A motor controller on a spraying drone sits in a plastic tray, closed by a cast heat sink, and water must not get in between them. Tray and sink share an outline of 184 × 94 mm with 8 mm corners; the tray's wall is 2.5 mm thick at the rim. From the centre, four lid screws stand at (±82, ±37), each in a 10 mm boss level with the rim. A 5 mm collar on each boss rises 1 mm further and stops the sink. The 150 × 76 mm circuit board and the sink's contact blocks, which lie over it, must stay uncovered. The sink gets hot, and the drone is hosed down daily. The seal between them is needed 80,000 times a year.

The collars fix the gap at 1 mm, so the seal's thickness sets its squeeze. Closed-cell silicone foam of 1.5 mm is pressed by a third. That is enough to follow an unmachined casting, without bending the plastic rim. Silicone also stands the heat.

A flat shape in sheet foam is cut on a steel-rule die in one stroke, holes included.

The outside follows the 184 × 94 mm outline. The band is 3.5 mm wide along all four sides, 1 mm more than the tray's wall, so a small shift when it is stuck on doesn't open a leak. The window is 152 × 87 mm in the middle, which clears the board.

At the corners the foam widens round each boss. A 5 mm hole fits each collar and leaves at least 3.5 mm of foam on every side, so water that creeps down a screw is stopped there too.

The model, in FreeCAD:

```python
"""Controller gasket. Seals the rim, and each lid screw on its own"""

import FreeCAD as App
import Part
from FreeCAD import Vector

ESC_L = 184
ESC_W = 94
ESC_LID_SCREWS = (82, 37)
GASKET_T = 1.5


def rect(x0, x1, y0, y1):
    return [(x0, y0), (x1, y0), (x1, y1), (x0, y1)]


def centred(length, width):
    return rect(-length / 2, length / 2, -width / 2, width / 2)


def corners(x, y):
    return rect(-x, x, -y, y)


def paired(points):
    """The points, then their images across y = 0 in reverse."""
    return [*points, *((p[0], -p[1], *p[2:]) for p in reversed(points) if p[1])]


def pad(points, z0, z1):
    """An outline of corners (x, y, radius) at z0, extruded to z1."""
    spots = [Vector(x, y, z0) for x, y, r in points]
    solid = Part.Face(Part.makePolygon(spots + spots[:1])).extrude(Vector(0, 0, z1 - z0))
    for radius in sorted({r for x, y, r in points}):
        middles = [Vector(x, y, (z0 + z1) / 2) for x, y, r in points if r == radius]
        edges = [e for e in solid.Edges if any(e.CenterOfMass.isEqual(m, 1e-5) for m in middles)]
        solid = solid.makeFillet(radius, edges)
    return solid


def rod(d, z0, z1, centre=(0, 0)):
    return Part.makeCylinder(d / 2, z1 - z0, Vector(*centre, z0))


ESC_OUTLINE = centred(ESC_L, ESC_W)
GASKET_EDGE = [(x, y, 8) for x, y in ESC_OUTLINE]
GASKET_WINDOW, GASKET_HOLE = paired([(-88.5, 31, 2), (-76, 31, 4), (-76, 43.5, 2), (76, 43.5, 2), (76, 31, 4), (88.5, 31, 2)]), 5

part = pad(GASKET_EDGE, 0, GASKET_T)
part = part.cut(pad(GASKET_WINDOW, 0, GASKET_T))
for p in corners(*ESC_LID_SCREWS):
    part = part.cut(rod(GASKET_HOLE, 0, GASKET_T, p))

result = part
Part.show(result)
```
